A stepper swings our valve's plate through one pair of gears, and you are designing the small one. Heights are from the motor's mounting face.

- Motor shaft: 8 mm across, ends at 21, with a flat 0.5 mm deep from 6 upward. The motor's pilot stands 1.6 mm high. Peak torque is 0.73 N m.
- Sector gear: module 1, 20 degrees, 104 teeth in the full circle, 8 mm wide, 62 mm from the motor's axis. It lies between 14 and 22 while turning, and 2 mm higher when the valve is shut. While the valve is shut, gas from the pump's side can push it down to between 11 and 19.
- Housing: motor and pinion go in together through a 38.2 mm bore.

The plate must hold any angle to 0.15 degrees, so backlash matters. The motor reverses constantly as it controls pressure. The gears run greased, below 60 C. Please plan for 400 a year.

A 62 mm centre distance at module 1 leaves 20 teeth for the pinion, a ratio of 5.2.

It is 42CrMo4, turned, hobbed on its bore, nitrided and honed. Constant small reversals wear the same few teeth, and play from wear would show directly in the plate's angle. Nitriding gives a hard skin with little distortion.

The teeth run from 11.5 to 22, so they cover the sector's whole width while it turns. Pushed down to 11, the sector keeps 7.5 mm in mesh, and its tips pass the hub with 62 - 53 - 8.5 = 0.5 mm to spare. At peak torque the tooth force is 0.73 / 0.010 = 73 N, and bending is about 73 / (8 x 1 x 0.32) = 29 MPa. Strength is no issue. Each tooth gap is only 0.04 mm wider than nominal; the same on the sector makes 0.08 / 52 rad = 0.09 degrees at the plate.

The hub below is 17 mm across, under the 17.5 mm root circle, so the hob runs out freely. It takes an M4 set screw at 8.2, on the shaft's flat. The bore is 8.02 mm, a close slip fit that keeps the teeth true.

CAD program (CadQuery, mm):

```python
"""Pinion, on the motor's axis. The motor's mounting face is at z = 185."""

from math import acos, cos, degrees, radians, sin, tan
import cadquery as cq


def polar(r, angle):
    return r * cos(radians(angle)), r * sin(radians(angle))


MODULE = 1
PINION_TEETH = 20
BACKLASH = 0.04
MOTOR_SHAFT = 8
PINION_LOW, PINION_BORE, PINION_HUB_D, SET_SCREW_Z, PINION_FACE = 189, MOTOR_SHAFT + 0.02, 17, 193.2, (196.5, 207)
SET_SCREW_D, SET_SCREW_DEPTH = 4, 6


def gear(teeth, low, high):
    """Involute teeth of 20 degrees, with a gap on +x."""
    pitch_r, step = MODULE * teeth / 2, 360 / teeth
    base, root, tip = pitch_r * cos(radians(20)), pitch_r - 1.25 * MODULE, pitch_r + MODULE

    def roll(r):
        return degrees(tan(acos(base / r)) - acos(base / r)) if r > base else 0

    def flank(k, side):
        half_gap = step / 4 + degrees(BACKLASH / 2 / pitch_r) - roll(pitch_r)
        return [polar(r, k * step + side * (half_gap + roll(r))) for r in (root, max(base, root + 0.2), pitch_r, tip)]

    profile = cq.Workplane("XY", origin=(0, 0, low)).moveTo(*flank(0, 1)[0])
    for k in range(teeth):
        rise, fall = flank(k, 1), flank(k + 1, -1)[::-1]
        profile = (
            profile.lineTo(*rise[1])
            .threePointArc(rise[2], rise[3])
            .lineTo(*fall[0])
            .threePointArc(fall[1], fall[2])
            .lineTo(*fall[3])
            .lineTo(*flank(k + 1, 1)[0])
        )
    return profile.close().extrude(high - low)


hub = (
    cq.Workplane("XY", origin=(0, 0, PINION_LOW))
    .circle(PINION_HUB_D / 2)
    .extrude(PINION_FACE[0] - PINION_LOW)
)
set_screw_hole = (
    cq.Workplane("YZ", origin=(PINION_HUB_D / 2, 0, SET_SCREW_Z))
    .circle(SET_SCREW_D / 2)
    .extrude(-SET_SCREW_DEPTH)
)

result = (
    gear(PINION_TEETH, *PINION_FACE)
    .union(hub)
    .faces(">Z")
    .workplane()
    .hole(PINION_BORE)
    .cut(set_screw_hole)
)
```
